- Two levers in a busway switch are pushed apart by a torsion spring. Each needs a pin to hold one of the spring's eyes.
- Levers: 3 mm steel plates with an 8.1 mm hole, facing each other across a 30 mm gap.
- Eye: 9 mm bore, 4.5 mm round wire. Its mid-plane lies 4.8 mm from the lever's face.
- The eye must turn freely as the levers swing 40° and 50°. It must neither rub on the plate nor slip off.
- The spring goes on after the pin is fixed, and must be replaceable.
- Load: an estimated 200 N at most, square to the pin, at every switching.
- Behind one lever there is 3.25 mm to a wall.
- Needed: 6,000 a year, for greased use in a dry box.

The pin is a row of steps, each set by the eye or the plate. First comes a 10 mm collar, 2.4 mm long. It is wider than the eye's 9 mm bore, so it holds the wire off the plate. Then an 8 mm seat, 4.7 mm long, gives the 4.5 mm wire room to turn.

Beyond the seat, a 7 mm groove takes a standard DIN 6799 clip, so the spring can be fitted last and changed. The groove lies outside the eye, where the narrower section carries none of the spring's push.

An 8 mm tenon passes through the lever and is spun over to a head 1.8 mm high, which clears the wall. At the plate's face the bending stress is only 200 × 4.8/50.3 mm³ = 19 MPa.

C10C is soft enough to head cold, to roll the groove into and to spin over. The pin is zinc plated.

The model, in FreeCAD:

```python
"""Spring pin."""

import FreeCAD as App
import Part
from FreeCAD import Vector

LEVER = 3
PIN = 8
TENON = 6
STAKE = 1.8
DRIVE_PIN = 10
COIL_PITCH = 4.7
COILS = 4.35
SPRING_ROOM = 30
COIL_H = COILS * COIL_PITCH
LOOP_SEAT = round((SPRING_ROOM - COIL_H - COIL_PITCH) / 2, 1)
GROOVE = (7, 1)
SPRING_PIN = [(DRIVE_PIN, LOOP_SEAT), (PIN, COIL_PITCH), GROOVE, (PIN, 1.5)]


def boss(d, span):
    return Part.makeCylinder(d / 2, span[1] - span[0], Vector(0, 0, span[0]))


steps = SPRING_PIN
grip = LEVER

bosses = []
z = 0
for d, length in steps:
    bosses.append(boss(d, (z, z + length)))
    z += length
shoulder = steps[0][0]
bosses.append(boss(shoulder - PIN + TENON, (-grip, 0)))
bosses.append(boss(shoulder, (-grip - STAKE, -grip)))

pin = bosses[0].multiFuse(bosses[1:]).removeSplitter()
bottom_edge = min(pin.Edges, key=lambda e: e.CenterOfMass.z)
pin = pin.makeFillet(1.3, [bottom_edge])

result = pin
Part.show(result)
```
